Our underwater robot needs lift high up under its shell, so that it hangs level. On each side a row of four equal blocks, glued end to end, fills a length of 112 mm. Design the block; we use 1,600 a year. Each must lift at least 0.7 N in sea water and keep its volume at 5 m depth.

Datum: the row's axis. The row lies in a round cradle of 32.5 mm radius. Two flat acrylic tines run along it and carry it. Each is 12 mm wide and 3 mm thick, centred 15 mm to either side of the axis and 3.5 mm below it. The blocks are pushed onto the tines by hand.

Lift without soaking up water calls for closed-cell foam. Blown in a mould at a density of about 0.1, it comes out with a closed skin.

The block is a disc 65 mm across, to fit the cradle, and 28 mm thick, a quarter of the row. Less its slots it fills 90 cm³, so it lifts 90 x (1.025 − 0.1) = 83 g, or 0.8 N.

Two slots, 14 x 3.5 mm, run straight through. They leave 0.25 mm on each face of a tine and just clear its corners, enough to slide on by hand without rattling. The slots also keep the discs from turning.

The mould parts at half the thickness, and the rims are rounded to 1.5 mm, so soft edges do not tear. How the volume holds at 50 kPa is to be tested on the first batch.

CAD program (FreeCAD, mm):

```python
"""Float disc. Z runs along the row's axis and Y points up; FLOAT_Z and BRACKET_TOP are the heights of that axis and of the tines' upper faces in the robot."""

import FreeCAD as App
import Part
from FreeCAD import Vector

FLOAT_Z = 177
FLOAT_D = 65
FLOAT_SLICE = 28
BRACKET_THICK = 3
BRACKET_TOP = 175
TINE = (9, 21)


def slot(x, y, length, width):
    r = width / 2
    dx = length / 2 - r
    wire = Part.Wire([
        Part.LineSegment(Vector(x - dx, y - r, 0), Vector(x + dx, y - r, 0)).toShape(),
        Part.Arc(Vector(x + dx, y - r, 0), Vector(x + dx + r, y, 0), Vector(x + dx, y + r, 0)).toShape(),
        Part.LineSegment(Vector(x + dx, y + r, 0), Vector(x - dx, y + r, 0)).toShape(),
        Part.Arc(Vector(x - dx, y + r, 0), Vector(x - dx - r, y, 0), Vector(x - dx, y - r, 0)).toShape(),
    ])
    return Part.Face(wire).extrude(Vector(0, 0, FLOAT_SLICE))


part = Part.makeCylinder(FLOAT_D / 2, FLOAT_SLICE)
part = part.makeFillet(1.5, [e for e in part.Edges if isinstance(e.Curve, Part.Circle)])

# for the bracket's tines
slots = [
    slot(end * sum(TINE) / 2, BRACKET_TOP - BRACKET_THICK / 2 - FLOAT_Z, TINE[1] - TINE[0] + 2, BRACKET_THICK + 0.5)
    for end in (-1, 1)
]

result = part.cut(slots)
Part.show(result)
```
